- Keeps a swinging arm plate off the fixed link beside it, and passes the clamping force of the shaft's end screw to a ball bearing.
- Datum: the outer face of a 6003 bearing, flush with the fixed link. Its inner ring has a 17 mm bore, whose edge is rounded by 0.3 to 0.6 mm, and is 22.8 mm across; the outer ring begins at 23.4 mm and stands still.
- The arm plate's inner face lies 3 mm from the datum, and turns with the shaft and the inner ring.
- The shaft's end, 15.97 mm in diameter, passes through.
- Clamping force from an M8 screw: allow 10 kN.
- Two per machine, 20 a year, in a dry room.

The 3 mm gap fixes the length, and the faces have to be parallel because the screw squeezes plate, spacer and inner ring together. Turning from bar gives that: bore, face and part off, then face to length.

The outside is 22 mm. That lands on the inner ring but stays inside its 22.8 mm edge, so the standing outer ring is never touched. The bore is 16.1 mm, which slips over the shaft's end and is smaller than the ring's 17 mm bore, so no contact is lost there.

With the ring's edge rounded by 0.6 mm and a 0.3 mm chamfer on the spacer, the contact runs from 18.2 to 21.4 mm, or 100 mm². At 10 kN that is 100 MPa, which 6061-T6 bears well, so steel isn't needed.

CAD program (build123d, mm):

```python
"""Flexion spacer."""

from build123d import *

LEAD_IN = 0.5
LEVEL_PLATE = 12
ROOT_WIDTH = 54
LEVEL_Y = ROOT_WIDTH / 2 + LEVEL_PLATE
ARM_INSIDE = LEVEL_Y + 3
J2_COLLAR, J2_END = 22, 16  # the shaft's ends pass freely through its bearings


def half_section(*steps, bore=0, edge=LEAD_IN):
    """Half a turned piece, for revolving: (diameter, length) from z = 0 up, with every outer edge chamfered."""
    sizes, points, z = [0, *(d for d, _ in steps), 0], [], 0
    for k, (d, length) in enumerate(steps, 1):
        r = d / 2
        points += [(r - edge, z), (r, z + edge)] if edge and sizes[k - 1] < d else [(r, z)]
        z += length
        points += [(r, z - edge), (r - edge, z)] if edge and sizes[k + 1] < d else [(r, z)]
    mouth = min(edge, 0.3)
    inside = [(bore / 2 + mouth, z), (bore / 2, z - mouth), (bore / 2, mouth), (bore / 2 + mouth, 0)] if bore and edge else [(bore / 2, z), (bore / 2, 0)]
    with BuildSketch(Plane.XZ) as half:
        Polygon(*points, *inside, align=None)
    return half.sketch


with BuildPart() as spacer:
    revolve(half_section((J2_COLLAR, ARM_INSIDE - LEVEL_Y), bore=J2_END + 0.1, edge=0.3), Axis.Z)

result = spacer.part
```
